A laser scan head needs a ring under its floor to carry an interchangeable lens with an M85x1 thread 6 mm long and a 90 mm shoulder. The floor is 8 mm aluminium with a 68 mm beam opening that must stay clear, and the lens seats 12 mm below it. The nearest edge of the head is 50 mm from the lens axis. The lens weighs 0.2 kg and is changed by hand, so allow 3 N m of twist. One a head, 25 a year; no dust may enter.

Everything that matters here is round and must share one axis, so the ring is turned from 6061: 94 mm across and 12 mm high, which keeps it inside the head's edge.

Its lower part is threaded M85x1 for the lens's full 6 mm. Above the thread, a relief 3 mm high and 85.5 mm across lets the threading tool run out. A 3 mm floor remains, bored to 68 mm like the opening.

Four M3 countersunk screws go up through that floor, on a 76 mm circle. Their heads lie flush inside the ring, covered by the lens, and clear the opening by about 0.8 mm. A 3 N m twist puts only 20 N on each. The flat faces close the joint against dust, and the ring is anodised black.

CAD program (FreeCAD, mm):

```python
"""Lens ring."""

import FreeCAD as App
import Part
from FreeCAD import Vector

BOTH = (-1, 1)
CLEARANCE = {3: 3.4, 4: 4.5, 5: 5.5, 6: 6.6, 8: 9, 10: 11}
SUNK_HEAD = 2.24

EXIT_D = 68
RING_D = 94
RING_H = 12
RING_FLOOR = 3
LENS_THREAD = 85
RING_SCREW_D, RING_SCREW_LENGTH = 3, 10
RING_SCREWS = [Vector(a * 27, b * 27, -RING_FLOOR) for a in BOTH for b in BOTH]


def revolved(profile):
    """The solid that a closed profile of (diameter, z) sweeps about Z."""
    points = [Vector(d / 2, 0, z) for d, z in profile]
    face = Part.Face(Part.makePolygon(points + points[:1]))
    return face.revolve(Vector(0, 0, 0), Vector(0, 0, 1), 360)


def passages(points, screw_d, length):
    """Clearance holes, countersunk for countersunk heads."""
    d, head = CLEARANCE[screw_d], SUNK_HEAD * screw_d
    holes = []
    for point in points:
        holes.append(Part.makeCone(head / 2, d / 2, (head - d) / 2, point))
        holes.append(Part.makeCylinder(d / 2, length, point))
    return holes


RING_OUTSIDE = [(RING_D, 0), (RING_D, 0.5 - RING_H), (RING_D - 1, -RING_H)]
RING_RELIEF, RING_RELIEF_D = 3, LENS_THREAD + 0.5


def make_lens_ring():
    ring = revolved([
        (EXIT_D, 0),
        *RING_OUTSIDE,
        (LENS_THREAD, -RING_H),
        (LENS_THREAD, -RING_FLOOR - RING_RELIEF),
        (RING_RELIEF_D, -RING_FLOOR - RING_RELIEF),
        (RING_RELIEF_D, -RING_FLOOR),
        (EXIT_D, -RING_FLOOR),
    ])
    for hole in passages(RING_SCREWS, RING_SCREW_D, RING_SCREW_LENGTH):
        ring = ring.cut(hole)
    return ring.removeSplitter()


result = make_lens_ring()
Part.show(result)
```
